Please design a propeller for a ducted underwater thruster: 36 N at 3,000 rpm with 0.5 N m, equally good in reverse. Turning anticlockwise, seen from +z, it must push toward +z.

It mounts on an outer-rotor motor, a drum 35 mm across from z = -2 (closed end) to z = 20. The closed end has two M3 threads, opposite each other at 10 mm radius, two 5 mm water holes at 90° to them, and a 7 mm shaft clip in its middle.

- Duct: bore 78.
- Fixed fairings, 40 across: up to z = -5 and from z = 21. The lower one is a hollow shell, open toward the propeller and 35 across inside at its mouth.
- Fixed struts: below z = -6 and above z = 17.

It runs in fresh and salt water, with some grit. Four per vehicle, so 100 a year.

A mould for 100 a year isn't worth making, so it is printed in PA12, which also suits twisted blades on a thin hub.

The hub is a cup that slips over the drum: 40 mm across to continue the fairings, bored 35.3 mm, from z = -4 to 20. It leaves 1 mm at each fairing. Its 2 mm floor takes the two screws and is open over the clip and the water holes. The screws' button heads, 1.65 mm high, reach z = -5.65 and turn freely in the hollow of the lower fairing.

The free duct is 3,500 mm². 36 N needs a stream of √(36/3.5) = 3.2 m/s. A pitch of 80 mm at 50 turns a second gives 4 m/s, which leaves a fifth for slip.

Three blades reach 76 mm, 1 mm short of the duct. Their sections are alike at both edges, so the blades themselves work as well in reverse. At the hub they are about 2.7 mm thick and 24 mm wide: 12 N at some 10 mm outside it bends them with about 4 MPa.

The part in CadQuery (millimetres):

```python
"""Right propeller."""

import math
import cadquery as cq

CLEAR = {2: 2.4, 2.5: 2.9, 3: 3.4, 4: 4.5, 5: 5.5, 6: 6.6, 8: 9}
EDGE_BREAK = 0.5
HUB_D = 40
PROP_D, PROP_PITCH, BLADES, BLADE_Z = 76, 80, 3, 7.5
BLADE_ROWS = [(16, 21, 3), (24, 28, 2.4), (32, 31, 2), (39, 25, 1.6)]  # radius, chord, thickness
RING_D = 35
RING_HIGH = 20
ROTOR_DISC = 2
PROP_SCREW_R = 10
FLUSH_D = 5
PROP_WALL, PROP_PLAY = 2, 0.3
SHAFT_FOOT = -ROTOR_DISC - PROP_WALL
CLIP_D = 7


def across(radius):
    """A section square to the radius along x; its own x lies round the axis and its y along it."""
    return cq.Workplane("YZ", origin=(radius, 0, BLADE_Z))


hand = 1

sections = [
    across(radius)
    .slot2D(chord, thick, hand * math.degrees(math.atan(PROP_PITCH / (2 * math.pi * radius))))
    .val()
    for radius, chord, thick in BLADE_ROWS
]
blade = cq.Workplane(obj=cq.Solid.makeLoft(sections)).intersect(
    cq.Workplane("XY").circle(PROP_D / 2).extrude(2 * RING_HIGH, both=True)
)

part = cq.Workplane("XY", origin=(0, 0, SHAFT_FOOT)).circle(HUB_D / 2).extrude(RING_HIGH - SHAFT_FOOT)
for i in range(BLADES):
    part = part.union(blade.rotate((0, 0, 0), (0, 0, 1), i * 360 / BLADES))

bore = cq.Workplane("XY", origin=(0, 0, -ROTOR_DISC)).circle((RING_D + PROP_PLAY) / 2).extrude(2 * RING_HIGH)
part = part.cut(bore)
part = part.faces(">Z").edges(cq.selectors.RadiusNthSelector(0)).chamfer(EDGE_BREAK)

result = (
    part.copyWorkplane(cq.Workplane("XY", origin=(0, 0, RING_HIGH)))
    .pushPoints([(0, 0)])
    .hole(CLIP_D + 2)
    .pushPoints([(PROP_SCREW_R, 0), (-PROP_SCREW_R, 0)])
    .hole(CLEAR[3])
    .pushPoints([(0, PROP_SCREW_R), (0, -PROP_SCREW_R)])
    .hole(FLUSH_D)
)
```
